- One sheet of the core in a three-phase motor with an outer rotor; the core may be 6 mm long.
- Datum: the motor axis.
- Inside: a support tube, 37.96 mm across, with one flat 18.48 mm from the axis that stops the core turning. The core is bonded to it.
- Outside: 28 magnets, inner faces at 30.3 mm radius, to run 0.3 mm from the core.
- Winding: 24 coils, one to a tooth, each 32 turns of 0.475 mm wire, laid in place through the slot mouths. An insulating coat of 0.15 mm lines the slots first.
- Field: 210 Hz at rated speed.
- Load: 1.9 N m of torque on the whole core at peak.
- Number: 51,000 sheets a year.

At 210 Hz solid iron would waste power in eddy currents, so the core is a stack of 0.35 mm M270-35A; seventeen sheets make 5.95 mm. With 51,000 a year, a progressive die pays. The strip brings its own bonding varnish, so the stack needs no rivets or welds.

The outside is 60 mm, which sets the 0.3 mm gap. The 38 mm bore has a flat at 18.5 mm, so all sheets line up on the tube.

Teeth are 2.8 mm wide. The ring behind them is 2.2 mm, more than the half tooth whose flux it carries. That leaves slots of about 30 mm², or 26.5 mm² once coated, for 64 wires, which are 11.3 mm² of copper, or 43 % of the coated slot.

The slot mouth is 1.8 mm, or 1.5 mm once coated: three wire diameters for the winding needle. The tooth tips spread to that mouth and are 0.8 mm thick at their ends. Slot corners are rounded, which helps both the punch and the coat.

CAD program (CadQuery, mm):

```python
"""Stator lamination."""

from math import cos, radians, sin, sqrt
import cadquery as cq

SLOTS, STATOR_D, STATOR_BORE, STATOR_FLAT = 24, 60, 38, 18.5
SHEET_T = 0.35
BACK_IRON_D, TOOTH_W, SHOE_D, SLOT_MOUTH = 42.4, 2.8, 57.8, 1.8


def slot_corners():
    """The slot on +x as corners (x, y); its mouth runs out past the rim."""
    mouth, a = SLOT_MOUTH / 2, radians(180 / SLOTS)

    def wall(d):
        x, y = sqrt(d * d - TOOTH_W**2) / 2, -TOOTH_W / 2
        return x * cos(a) - y * sin(a), x * sin(a) + y * cos(a)

    side = [wall(BACK_IRON_D), wall(SHOE_D), (SHOE_D / 2 + 0.3, mouth), (STATOR_D / 2 + 0.4, mouth)]
    return [(x, -y) for x, y in side] + side[::-1]


slot = (
    cq.Workplane("XY")
    .polyline(slot_corners())
    .close()
    .extrude(SHEET_T)
    .edges("|Z and (not <X)")
    .fillet(0.2)
    .edges("|Z and <X")
    .fillet(0.3)
)

flat_y = sqrt((STATOR_BORE / 2) ** 2 - STATOR_FLAT**2)

lamination = (
    cq.Workplane("XY")
    .circle(STATOR_D / 2)
    .moveTo(STATOR_FLAT, -flat_y)
    .lineTo(STATOR_FLAT, flat_y)
    .threePointArc((-STATOR_BORE / 2, 0), (STATOR_FLAT, -flat_y))
    .close()
    .extrude(SHEET_T)
)

result = (
    lamination.copyWorkplane(cq.Workplane("XY"))
    .polarArray(0, 180 / SLOTS, 360, SLOTS)
    .cutEach(lambda loc: slot.val().moved(loc))
)
```
